This hub joins a saw's feed lever to its feed shaft and lets the operator reset the lever's angle: he pulls the hub outward by hand against a 40 N spring, turns it, and lets it in again. Measured outward from the face of an index disc on the shaft, it slides on a 20 mm seat; the disc has opposite pairs of 5.1 mm holes, 7 mm deep, on a 56 mm circle, the 30 mm spring ends at 22 mm, and a 42 mm spring cup begins at 29 mm and must stop the hub after 7 mm. The lever is a 22 mm tube whose axis runs 15 mm out from the disc and 39 mm beside the shaft's, ending 20 mm past it, with a 6 mm cross pin; it brings 190 N at 510 mm, and 150 hubs are needed a year. A clip for the cable of the lever's switch sits on the hub's inner face, clear of the 68 mm disc, and is held by an M4 screw that enters 6 mm.

The hub is milled from S235 plate to a thickness of 30 mm, which leaves 4 mm on either face of the lever's 22 mm socket. Because the socket lies beside the bore, the tube can run about 70 mm deep, past the shaft, and is held over more than three times its diameter.

Two 5 mm dowel pins carry the torque into the disc. Their holes are 18 mm deep, so 24 mm pins stand out 6 mm and come free within the 7 mm pull. The lever's 97 N m puts 97 / (2 × 0.028) = 1,730 N on each pin, or 88 MPa in shear.

A recess in the outer face, 43 mm across and 8 mm deep, seats the spring at 22 mm. It laps 1 mm over the cup's rim, and its floor meets the rim after 7 mm.

The edges of both faces are chamfered 1.5 mm. Fingers that pull the hub outward hook behind its inner face, where sharp edges could cut them.

The part in OpenSCAD (millimetres):

```openscad
// Lever hub. Drawn with the lever along -x.

$fn = 180;

HUB_T = 30;
HUB_CHAMFER = 1.5;
CUP_D = 42;
INDEX_R = 28;
INDEX_D = 5;
INDEX_PULL = 7;
LEVER_D = 22;
LEVER_OFFSET = 39;
LEVER_SPAN = [-515, 20];
LEVER_PIN = -25;
HUB_BORE = 20;
INDEX_PIN_DEEP = 18;
CLIP_REACH = 12;
HUB_CLIP = [-36, 36];
HUB_CLIP_TURN = 70;
TIGHT = 0.02;  // off a bore that a pin, bush or bearing is pressed into
EPS = 0.01;

function polar(r, angle, about = [0, 0]) = about + r * [cos(angle), sin(angle)];

function unit(v) = v / norm(v);

// The arc that rounds corner p, between its neighbours a and b, counterclockwise.
function corner(a, p, b, r) =
    let (
        u = unit(a - p),
        v = unit(b - p),
        half = asin(norm(u - v) / 2),
        centre = p + unit(u + v) * r / sin(half),
        start = atan2(-u.y, -u.x) - 90,
        turn = 180 - 2 * half,
        steps = ceil($fn * turn / 360)
    )
    [for (i = [0 : steps]) polar(r, start + turn * i / steps, centre)];

// A convex outline through [x, y, corner radius], counterclockwise.
module outline(points) {
    n = len(points);
    xy = [for (p = points) [p.x, p.y]];
    polygon([
        for (i = [0 : n - 1])
            each corner(xy[(i + n - 1) % n], xy[i], xy[(i + 1) % n], points[i][2])
    ]);
}

module hub_outline() {
    outline([[-52, -48, 46], [48, -48, 3], [58, 38, 5], [26, 54, 10], [-52, 54, 14]]);
}

// A hole up from the underside.
module drill(at, d, depth) {
    translate([at.x, at.y, -EPS])
        cylinder(d = d, h = depth + EPS);
}

HUB_CLIP_SCREW = polar(CLIP_REACH, -HUB_CLIP_TURN, HUB_CLIP);

module hub() {
    difference() {
        // block, chamfered around both faces; fingers pull behind the lower one
        hull() {
            translate([0, 0, HUB_CHAMFER])
                linear_extrude(HUB_T - 2 * HUB_CHAMFER)
                    hub_outline();
            linear_extrude(HUB_T)
                offset(delta = -HUB_CHAMFER)
                    hub_outline();
        }

        drill([0, 0], HUB_BORE, HUB_T + EPS);

        // cup
        translate([0, 0, HUB_T - INDEX_PULL - 1])
            cylinder(d = CUP_D + 1, h = INDEX_PULL + 1 + EPS);

        // index pins
        for (side = [-1, 1])
            drill([side * INDEX_R, 0], INDEX_D - TIGHT, INDEX_PIN_DEEP);

        drill(HUB_CLIP_SCREW, 4, 7);  // M4

        // lever and its pin
        translate([LEVER_SPAN[1], LEVER_OFFSET, HUB_T / 2])
            rotate([0, -90, 0])
                cylinder(d = LEVER_D, h = 80);
        drill([LEVER_PIN, LEVER_OFFSET], 6, HUB_T + EPS);
    }
}

hub();
```
